Four 3.5 mm leads and a 3 mm earth wire must cross a robot's forearm joint, which turns ±155°, by rolling in U-loops round a hollow reducer. This part guides them on the fixed side. From the reducer's seat, measured forward along the axis, its Ø113 body stands in a Ø133 bore, and the turning half begins at 48 mm. Between body and bore the seat has a groove 2.5 mm deep. The wall that it is cut into is 7 mm thick from the seat and has a curved slot, 10 mm wide on a 61.5 mm radius, with round ends centred 21° to each side, through which the leads come in. They lie in pairs, one outside the other, and run in grease. Nothing may chafe them or turn along with them; 400 joints are built a year.

The ring between body and bore is only 10 mm wide, and two leads, one outside the other, need 7. That leaves room for 1 mm walls: the channel runs from 57.8 to 65.55 mm radius, 7.75 mm clear. Moulding would need draft, and 1° over 49 mm takes 0.86 mm from each side, after which the leads no longer fit. Sintered PA12 needs neither draft nor a tool. Tumbling would hardly reach into a channel 49 mm deep, so vapour smoothing makes it smooth for the leads.

The trough's floor sits in the groove, and its rim ends 0.5 mm short of the turning half. Outside it measures 133.1 mm, which as drawn is a light press in the bore; inside it clears the reducer by 0.3.

A curved plug, 9.8 mm wide, reaches back through the slot and keeps the duct from turning. Sintering holds only some ±0.3 mm, more than the press in the bore or the plug's play of 0.1 a side. A duct that binds in bore or slot is therefore sanded until it goes in; one that is loose is still held by its plug and by the push of the bent leads. The leads enter through the plug by a mouth 11.2 mm wide, flared to a 10 mm radius, so they meet no edge where they bend to the side. Toward the axis, a mouth cut right through the plug's inner side would let the channel's inner wall begin with a bare square edge, 1.3 mm proud of the slot's metal, that can chafe them. So the mouth stops at 57.8 mm radius, which leaves the plug an inner skin of 1.2 mm, flush with that wall. At the plug's rear end a square edge could chafe them too, so the mouth's whole rim there is rounded to 0.5 mm. The flare takes up all of the skins' 10 mm, so the plug's sides reach 1 mm further back, which gives them room for their own round.

The part in CadQuery (millimetres):

```python
"""Duct of J4, the forearm joint; it stands in the fixed half, and is greased. A lid on the turning half closes it, and the leads' U presses both onto their seats.
z = 0 is the trough's floor, 1.5 behind the reducer's seat; z points forward, and the middle of the slot is on +y."""

import math
import cadquery as cq

LEAD = 0.5
PLAY = 0.1
J4_BODY = 113
J4_BODY_X = (226, 280)
J4_ROOM = 133
J4_LANE = 61.5
J4_SLOT = (10, 21)
DUCT_WALL, DUCT_SUNK, DUCT_GAP, DUCT_HORN, DUCT_THROAT = 1, 2.5, 0.5, 10, 11.2  # the duct's wall, the depth of its groove, the gap to its lid, and the flare and width of its mouth
J4_FLANGE_X = (282, 292)
ROOT_BACK = 274


def polar(radius, angle):
    return radius * math.cos(math.radians(angle)), radius * math.sin(math.radians(angle))


J4_SEAT = J4_BODY_X[0]
DUCT_FLOORS = (J4_SEAT - DUCT_SUNK + DUCT_WALL, J4_FLANGE_X[0] - DUCT_WALL)
length = ROOT_BACK - DUCT_GAP - DUCT_FLOORS[0]

inner, outer, t, half = J4_BODY / 2 + 0.3, (J4_ROOM + PLAY) / 2, DUCT_WALL, DUCT_THROAT / 2
low, high, end = inner + t, outer - t, -DUCT_HORN - 1  # the channel's radii, which the mouth keeps to, and the rear end of the plug's sides; its skins end 1 sooner, so that the rounds of the mouth's rim don't run into each other

channel = (
    cq.Workplane("XZ")
    .moveTo(low, 2)
    .lineTo(low, end + 1 + LEAD)
    .tangentArcPoint((low - LEAD, end + 1), relative=False)
    .lineTo(low - 2, end + 1)
    .lineTo(low - 2, end - 2)
    .lineTo(high + 2, end - 2)
    .lineTo(high + 2, end + 1)
    .lineTo(high + LEAD, end + 1)
    .tangentArcPoint((high, end + 1 + LEAD), relative=False)
    .lineTo(high, 2)
    .close()
    .revolve(360, (0, 0, 0), (0, 1, 0))
)
mouth = (
    cq.Workplane("XZ", origin=(0, J4_ROOM / 2, 0))
    .moveTo(0, end - 1)
    .lineTo(half + 1, end - 1)
    .lineTo(half + 1, end)
    .lineTo(half + LEAD, end)
    .tangentArcPoint((half, end + LEAD), relative=False)
    .lineTo(half, -DUCT_HORN)
    .tangentArcPoint((half + DUCT_HORN, 0), relative=False)
    .lineTo(0, 0)
    .close()
    .extrude(J4_SLOT[0] + 5)
    .mirror("YZ", union=True)
    .intersect(channel)
)

slot_in, slot_out = J4_LANE - J4_SLOT[0] / 2 + PLAY, J4_LANE + J4_SLOT[0] / 2 - PLAY
first, last = 90 - J4_SLOT[1], 90 + J4_SLOT[1]
plug = (
    cq.Workplane("XY", origin=(0, 0, end))
    .moveTo(*polar(slot_out, last))
    .threePointArc((0, slot_out), polar(slot_out, first))
    .tangentArcPoint(polar(slot_in, first), relative=False)
    .threePointArc((0, slot_in), polar(slot_in, last))
    .tangentArcPoint(polar(slot_out, last), relative=False)
    .close()
    .extrude(-end - t / 2)
)

duct = (
    cq.Workplane("XZ")
    .polyline([
        (inner, -t), (outer - LEAD, -t), (outer, LEAD - t), (outer, length), (outer - t, length),
        (outer - t, 0), (inner + t, 0), (inner + t, length), (inner, length),
    ])
    .close()
    .revolve(360, (0, 0, 0), (0, 1, 0))
    .union(plug)
    .cut(mouth)
)

result = duct
```
